Rain that creeps under a drone's top cover must not reach the flight controller or run down the cable slot beside it; this piece is the dam on the deck that stops it. Measured from the board's centre, with y to the rear, the board is 76 by 37 mm and its underside is 7 mm above the deck, the cable slot is 50 by 8 mm at y = 23, and the deck ends at y = −23 against the rear face of a bulkhead 54 mm wide. The cover's inside is 89.6 by 53.1 mm with 5.8 mm corners, centred at y = 2.25, and cables leave over the dam on both sides through the cover's hoods. It bears no load, works from −10 to 45 °C, and 200 are needed a year.

A dam has to surround both the board and the slot, yet stay inside the cover. I follow the cover's inner outline with a 0.4 mm gap, which makes the ring 88.8 mm wide, with a 1.2 mm wall. At the rear its inner face clears the cable slot by 0.2 mm.

The height is 5 mm. Water on the deck has to rise that far before it spills in, and the ring stays 2 mm below the board's underside, so cables can climb out over it.

In front the ring is cut flush with the deck's edge. A 56 mm opening there leaves each end 1 mm outboard of the bulkhead and level with its rear face, so the two meet only corner to corner. A bead of sealant as high as the ring, lapped onto that rear face, closes each gap, and the bulkhead completes the dam. The flat foot is bedded in peelable sealant, so no screw pierces the deck.

PA12 powder printing suits such a thin open ring at 200 a year.

The model, in CadQuery:

```python
"""Cover sill. A dam round the flight controller and the cable slot behind it; its ends are sealed to the nose mount, the bulkhead in front."""

import cadquery as cq

THIN = 1.2
PLATE_FRONT = -111
SILL_H = 5
FC_Y = -88
COVER_W = 92
COVER_FRONT = -113.5
COVER_BACK = -58
COVER_R = 7
MOUNT_W = 54


def cover_outline(inset):
    return (
        cq.Workplane("XY", origin=(0, (COVER_BACK + COVER_FRONT) / 2 - FC_Y, 0))
        .rect(COVER_W - 2 * inset, COVER_BACK - COVER_FRONT - 2 * inset)
        .extrude(SILL_H)
        .edges("|Z")
        .fillet(COVER_R - inset)
    )


def block(width, y):
    return cq.Workplane("XY", origin=(0, y, 0)).rect(width, 10).extrude(SILL_H)


outside, inside = cover_outline(THIN + 0.4), cover_outline(2 * THIN + 0.4)
front = PLATE_FRONT - FC_Y
room = (
    inside
    .cut(block(COVER_W, front + THIN - 5))
    .union(block(MOUNT_W + 2, front + THIN))
)
sill = outside.cut(room).cut(block(COVER_W, front - 5))

result = sill
```
